A motor controller in a combat robot has to lose its heat downwards through the bottom of its case. Datum: centre of the underside; y toward the power leads, z up.

- Cover: 58 × 70 mm with 3 mm corners. Its rim comes down to z = 2.5 and must not touch, so that the screws clamp the board and not the case.
- Circuit board: 53 × 65 mm, underside at z = 7, holes at x = ±22.5, y = ±28.5. Tapping screws of 2.9 mm pass up through this part and the board into the cover. Their heads stand below the underside, in 6 mm holes in the floor, so this part needs no recesses for them.
- The hot area of the board is 42 × 18 mm, centred at y = 10. A 1 mm thermal pad goes under it and wants 0.2 mm of squeeze.
- Heat: 4 W for a 3 minute bout. The case stands on plastic, so little leaves during that time.
- Two a year.

In three minutes on a plastic floor the base mostly stores the heat, so it needs metal and a short path. It is 6061-T6: 4 W × 180 s = 720 J into 32 g at 0.9 J/gK warms it by about 25 K.

A 2 mm plate matches the cover's outline and leaves the seam open by 0.5 mm. A pedestal of 42 × 18 mm rises to z = 6.2 under the hot area. The board at z = 7 leaves 0.8 mm, which squeezes the 1 mm pad by the 0.2 it wants.

Four posts, 7 mm across and 7 high, carry the board. Their 3.4 mm holes let the 2.9 mm screws pass freely and bite only in the cover.

Everything stands on one side of the plate, so it is milled in one set-up, and the stock's rolled face stays as the underside. It is then anodised black.

The part in CadQuery (millimetres):

```python
"""Controller base. The heat sink: a plate with four posts for the board, and a pedestal under its bridge."""

import cadquery as cq

M3 = 3
M4 = 4
M5 = 5
CLEAR = {2: 2.4, M3: 3.4, M4: 4.5, M5: 5.5}
ESC_W = 58
ESC_L = 70
ESC_R = 3
ESC_PLATE = 2
ESC_BASE_H = 7
ESC_POST = 7
ESC_SCREW = (22.5, 28.5)
PEDESTAL_Y, PEDESTAL_SIZE, PEDESTAL_R, GAP_PAD, GAP_SQUEEZE = 10, (42, 18), 3, 1, 0.2  # the base rises under the MOSFETs
PEDESTAL_H = ESC_BASE_H - GAP_PAD + GAP_SQUEEZE
SIDES = (1, -1)


def corners(x, y):
    return [(i * x, k * y) for i in SIDES for k in SIDES]


plate = cq.Workplane("XY").rect(ESC_W, ESC_L).extrude(ESC_PLATE).edges("|Z").fillet(ESC_R)
pedestal = (
    cq.Workplane("XY")
    .center(0, PEDESTAL_Y)
    .rect(*PEDESTAL_SIZE)
    .extrude(PEDESTAL_H)
    .edges("|Z")
    .fillet(PEDESTAL_R)
)
posts = cq.Workplane("XY").pushPoints(corners(*ESC_SCREW)).circle(ESC_POST / 2).extrude(ESC_BASE_H)

base = (
    plate.union(pedestal)
    .union(posts)
    .copyWorkplane(cq.Workplane("XY", origin=(0, 0, ESC_BASE_H)))
    .pushPoints(corners(*ESC_SCREW))
    .hole(CLEAR[M3])
)

result = base
```
